- Turns the ball nut of a small press, at up to 18 rpm and 12 N m, in both directions.
- Driven by an 18-tooth spur pinion, module 1.5, 20 degrees, on a shaft 57 away. Backlash 0.1.
- Datum: spindle axis and the upper face of the spindle's head, which is 49.97 across and 12 thick.
- The nut's flange, 48 across and 10 thick, lies on that face. Its 27.97 body rises above. Six 5.5 holes on a 38 circle, at 0, 45, 135, 180, 225 and 315 degrees, match M5 threads in the head.
- Pinion teeth run from 1 to 15 above the datum.
- Room: 91.5 across, from 1 below to 16 above; within 60 across it goes deeper, and within 49 across it rises to 20.5 above, for the heads of the six screws.
- Packed in grease and topped up rarely. 300 a year.

The centres fix the teeth: 2 × 57 / 1.5 - 18 = 58. A face of 12 lies 1 inside the pinion's at each end, so small height errors cost no contact. At 12 N m the tooth force is 12,000 / 43.5 = 276 N, and bending is only about 50 MPa. Contact stress, near 500 MPa in slow, rarely renewed grease, is what matters. So the wheel is 42CrMo4, hobbed and then nitrided, which hardens the flanks with little distortion.

The wheel caps the nut. A 4 mm web lies on the nut's flange and is clamped by the same six screws that hold the nut to the spindle. Its 28 bore centres on the nut's body. Below, a hub 58 across with a 50 bore reaches 4 down over the spindle's head, so nut, wheel and spindle share one axis. Both bores are turned in one chucking with the tips and ground last. Inside corners have 0.5 radii, because sharp ones could crack in hardened steel.

CAD program (CadQuery, mm):

```python
"""Gear wheel. z = 0 is the lower face of the teeth, 2 above the datum on the spindle's head."""

import math
import cadquery as cq

CLEARANCE = {2: 2.4, 3: 3.4, 4: 4.5, 5: 5.5, 6: 6.6, 8: 9}
EDGE = 0.5
ROOT_R = 0.5  # inside corners of hardened pieces
NUT_D = 28
NUT_PCD = 38
NUT_ANGLES = (0, 45, 135, 180, 225, 315)
NUT_HOLES = [(NUT_PCD / 2 * math.cos(math.radians(a)), NUT_PCD / 2 * math.sin(math.radians(a))) for a in NUT_ANGLES]
MODULE = 1.5
WHEEL_TEETH = 58
BACKLASH = 0.1
WHEEL_T, WHEEL_WEB, WHEEL_HUB_D, WHEEL_HUB_L = 12, 4, 58, 6  # the web centres the nut, and the hub sits on the spindle's head
SPINDLE_HEAD_D = 50


def rims(part, *places):
    """The round edges about the z axis at each (diameter, z)."""
    return part.edges("%CIRCLE").filter(
        lambda e: any(abs(2 * e.radius() - d) < 0.2 and (e.Center() - cq.Vector(0, 0, z)).Length < 0.01 for d, z in places)
    )


def gear_outline(teeth):
    """Involute teeth of 20 degrees, one of them on +x."""
    pitch, pressure = MODULE * teeth / 2, math.radians(20)
    base, root, tip = pitch * math.cos(pressure), pitch - 1.25 * MODULE, pitch + MODULE

    def polar(r, angle):
        return r * math.cos(angle), r * math.sin(angle)

    def flank(r, tooth, side):
        roll = math.acos(min(base / r, 1))
        half = (math.pi * MODULE - BACKLASH) / (4 * pitch) + math.tan(pressure) - pressure - math.tan(roll) + roll
        return polar(r, 2 * math.pi * tooth / teeth + side * half)

    radii = [root + (tip - root) * i / 4 for i in range(5)]
    outline = cq.Workplane("XY")
    for k in range(teeth):
        outline = (
            outline.spline([flank(r, k, -1) for r in radii])
            .threePointArc(polar(tip, 2 * math.pi * k / teeth), flank(tip, k, 1))
            .spline([flank(r, k, 1) for r in reversed(radii)])
            .threePointArc(polar(root, 2 * math.pi * (k + 0.5) / teeth), flank(root, k + 1, -1))
        )
    return outline.close()


hub = cq.Workplane("XY").circle(WHEEL_HUB_D / 2).extrude(-WHEEL_HUB_L)
bottom = cq.Workplane("XY", origin=(0, 0, -WHEEL_HUB_L))
bore = bottom.circle(NUT_D / 2).extrude(WHEEL_HUB_L + WHEEL_T)
recess = bottom.circle(SPINDLE_HEAD_D / 2).extrude(WHEEL_HUB_L + WHEEL_T - WHEEL_WEB)

wheel = gear_outline(WHEEL_TEETH).extrude(WHEEL_T).union(hub).cut(bore).cut(recess)
wheel = rims(wheel, (NUT_D, WHEEL_T - WHEEL_WEB), (NUT_D, WHEEL_T), (SPINDLE_HEAD_D, -WHEEL_HUB_L), (WHEEL_HUB_D, -WHEEL_HUB_L)).chamfer(EDGE)
wheel = rims(wheel, (WHEEL_HUB_D, 0), (SPINDLE_HEAD_D, WHEEL_T - WHEEL_WEB)).fillet(ROOT_R)

nut_holes = bottom.pushPoints(NUT_HOLES).circle(CLEARANCE[5] / 2).extrude(WHEEL_HUB_L + WHEEL_T)
result = wheel.cut(nut_holes)
```
